Four posts in the lower half of a stamping die guide the upper half through ball cages. Design one post; 48 are needed a year. Heights count from the top face of the lower shoe.

- The shoe is 40 mm thick, with a 25 mm bore right through. Nothing may stand out below it.
- The cage is 65 mm long with a 25.5 mm bore. Its 3 mm balls run between the post and a bush of 30.98 mm bore, with 0.02 mm of preload.
- At the bottom of the stroke the bush's lower end is at 119.5 mm. Guiding must begin 47.5 mm higher.
- The cage rests with its top level with the post's end, under a cap that the post holds. It rolls down 23.75 mm each stroke, 50 times a minute.
- A spring, 27 mm inside and 31 mm outside, stands on the shoe and lifts the cage with 8 to 19 N. It needs centring.
- A cage that creeps down must stop before the spring closes at about 35 mm.

Preloaded balls roll on this post 50 times a minute, so the track must be hard, round and exactly 25 mm. 100Cr6 is turned, induction hardened where the balls run, and ground. The rest stays soft, including the M8 thread in the top that holds the cap.

The post stands 167 mm above the shoe: 119.5 + 47.5, the height at which the bush meets the cage.

The lowest 38 mm are 25.03 mm across for a press fit in the 25 mm bore, and end 2 mm short of the shoe's underside. A taper over the first 2 mm starts the post straight.

Above the seat, 70 mm of the post is 26.5 mm across. This shoulder does three jobs. Its step lands on the shoe and sets the height. It centres the spring with 0.25 mm a side. Its upper end stops a creeping cage, whose bore is only 25.5 mm, while the spring is still 70 mm long. In normal work the cage stays 8 mm above it.

CAD program (OpenSCAD, mm):

```openscad
// Guide post. z = 0 is its lower end, 38 mm below the top face of the lower shoe.

$fn = 96;

PITCH = 1.25;  // M8
TAP_DRILL = 6.8;
THREAD_DEPTH = 20;
TIGHT = 0.03;
POST_D = 25;  // die post 25
POST_L = 205;
POST_SEAT = 38;
POST_SHOULDER_D = 26.5;  // seats the post, centres the spring and stops the cage
POST_SHOULDER_L = 70;
eps = 0.01;

// Tapped down from z, and drilled three pitches further.
module blind_thread(size, z) {
    drilled = THREAD_DEPTH + 3 * PITCH;
    translate([0, 0, z - THREAD_DEPTH])
        cylinder(d = size, h = THREAD_DEPTH + eps);
    translate([0, 0, z - drilled])
        cylinder(d = TAP_DRILL, h = drilled + eps);
}

// Revolves a profile of [diameter, z] that is closed along the axis.
module turned(profile) {
    rotate_extrude()
        polygon([
            [0, profile[0][1]],
            for (p = profile) [p[0] / 2, p[1]],
            [0, profile[len(profile) - 1][1]]
        ]);
}

track = POST_SEAT + POST_SHOULDER_L;

difference() {
    turned([
        [POST_D - 1, 0],
        [POST_D + TIGHT, 2],
        [POST_D + TIGHT, POST_SEAT],
        [POST_SHOULDER_D, POST_SEAT],
        [POST_SHOULDER_D, track],
        [POST_D, track],
        [POST_D, POST_L - 1],
        [POST_D - 2, POST_L]
    ]);
    blind_thread(8, POST_L);
}
```
